Design the link between ball nut and hollow rod in a small actuator. Let z = 0 be the rod's rear end face, positive towards the motor.

- Rod: M14 × 1 female thread, 9 mm deep. An 8 mm screw runs through the middle.
- Nut: steel body 18 × 19 mm with 0.3 mm edge chamfers, and a resin cap of 15.8 × 3.5 mm at each end that may carry no load. A 4 mm key pin enters halfway along the steel; a grease hole, in line with the pin, lies 3.5 mm from the steel's front face.
- Housing bore: 24 mm. Stop faces 134 mm apart must allow 104 mm of travel.
- Anti-rotation ring: bore 20.5 mm, 8.8 mm long, with a snap bead inside its rear end, 19.9 mm in inside diameter and 2.4 mm long with its ramp. Two opposed tongues, 6 mm wide, stand inwards to 18.2 mm diameter along its whole length and reach 3 mm ahead of it.
- Magnet band: 5 mm wide, 1.35 mm thick.

The nut pushes or pulls with up to 184 N. Greased, 3,000 a year.

The stops leave 134 − 104 = 30 mm between the piston's end faces. Ahead of that a 7 mm nose carries the M14 × 1 thread, with an 8.6 mm hole for the screw. I turn the piece from 6061-T6 bar: it is light, and the stresses are low.

The nut's steel face pushes on a shoulder between 16 and 18 mm diameter. Inside the nut's chamfer that leaves about 36 mm², so 184 N gives about 5 MPa. A 16 mm pocket ahead of it keeps the resin cap free. For pull the nut is bonded in its 18 mm bore, and the pin in its 3.98 mm press hole serves as the key.

The outside is 23.4 mm, so the metal clears the housing and the ring does the guiding. A groove 5 mm wide and 20.5 mm in diameter sinks the magnet band. The ring sits on a 20.5 mm rear seat, its tongues in milled slots, and its bead snaps into a groove. Under that groove the wall is 0.9 mm, the thinnest place. A 4 mm hole lines up with the nut's grease hole.

The model, in build123d:

```python
"""Piston. Here z = 0 is the nose's front end, 7 mm ahead of the rod's rear end face."""

from math import dist
from build123d import *

EDGE = 0.3
PRESS = 0.02
END_ROOM = 0.5  # beyond the end of a part that stops on a shoulder
RELIEF_W = 2
BORE_D = 24
ROD_D = 16
ROD_M = 14
NOSE_RELIEF = 12.5
NUT_D = 18
NUT_L = 26
NUT_BORE = 8.6
RETURN_L = 3.5
PIN_D = 4
NOSE_L, PISTON_D, PISTON_L = 7, 23.4, 37
NUT_Z, GREASE_Z, GREASE_D = 10, 17, 4
PIN_Z, NUT_SHOULDER, RETURN_ROOM = NUT_Z + NUT_L / 2, NUT_Z + RETURN_L, 16
MAGNET_Z = 8.5
MAGNET_W = 5
SEAT_D, STOPPER_Z, STOPPER_L = 20.5, 27, 8.8
BEAD_GROOVE_D = 19.85
BEAD_GROOVE_W = 2.5
STOPPER_PLAY = 0.2  # end room behind the anti-rotation ring
TONGUE_W, TONGUE_L = 6, 3  # 5 N m on the rod puts under 30 MPa on the flanks of the two tongues
SLOT_FLOOR = STOPPER_Z - TONGUE_L - END_ROOM
BEAD_GROOVE_Z, NUT_FLOOR = STOPPER_Z + STOPPER_L + STOPPER_PLAY - BEAD_GROOVE_W, NUT_Z - END_ROOM
PISTON_OUT = [(ROD_M, 0, 0.7), (ROD_M, NOSE_L), (PISTON_D, NOSE_L, EDGE), (PISTON_D, STOPPER_Z, EDGE),
              (SEAT_D, STOPPER_Z), (SEAT_D, PISTON_L, 0.4)]
PISTON_IN = [(NUT_BORE, 0), (NUT_BORE, NUT_FLOOR, EDGE), (RETURN_ROOM, NUT_FLOOR), (RETURN_ROOM, NUT_SHOULDER),
             (NUT_D, NUT_SHOULDER), (NUT_D, PISTON_L, EDGE)]
BLOCK_SQ = 35
UP = (Align.CENTER, Align.CENTER, Align.MIN)
CUT = Mode.SUBTRACT


def chamfered(corners):
    """The (diameter, z) points of a run of corners, with their chamfers worked out."""
    points = [corners[0][:2]]
    for before, (d, z, *size), after in zip(corners, corners[1:], corners[2:]):
        if not size:
            points.append((d, z))
            continue
        for to_d, to_z, *_ in (before, after):
            share = size[0] / dist((d / 2, z), (to_d / 2, to_z))
            points.append((d + (to_d - d) * share, z + (to_z - z) * share))
    return points + [corners[-1][:2]]


def half_section(outside, inside=None):
    """The sketch of a turned piece."""
    loop = outside + (inside or [(0, outside[0][1]), (0, outside[-1][1])])[::-1]
    with BuildSketch(Plane.XZ) as section:
        Polygon(*[(d / 2, z) for d, z in chamfered([loop[-1], *loop, loop[0]])[1:-1]], align=None)
    return section.sketch


def band(inner, outer, z, width):
    """The sketch of a plain ring or groove."""
    return half_section([(outer, z), (outer, z + width)], [(inner, z), (inner, z + width)])


def cross_hole(d, z, floor=0):
    """A radial hole from above, down to floor."""
    with Locations(Plane((0, floor, z), z_dir=(0, 1, 0))):
        Cylinder(d / 2, BLOCK_SQ / 2, align=UP, mode=CUT)


with BuildPart() as piston:
    revolve(half_section(PISTON_OUT, PISTON_IN), Axis.Z)
    revolve(band(NOSE_RELIEF, ROD_D, NOSE_L - RELIEF_W, RELIEF_W), Axis.Z, mode=CUT)
    revolve(band(SEAT_D, BORE_D, MAGNET_Z, MAGNET_W), Axis.Z, mode=CUT)
    revolve(band(BEAD_GROOVE_D, BORE_D, BEAD_GROOVE_Z, BEAD_GROOVE_W), Axis.Z, mode=CUT)
    cross_hole(PIN_D - PRESS, PIN_Z)
    cross_hole(GREASE_D, GREASE_Z)
    with Locations((0, 0, SLOT_FLOOR)):
        Box(BORE_D, TONGUE_W, PISTON_L, align=UP, mode=CUT)

result = piston.part
```
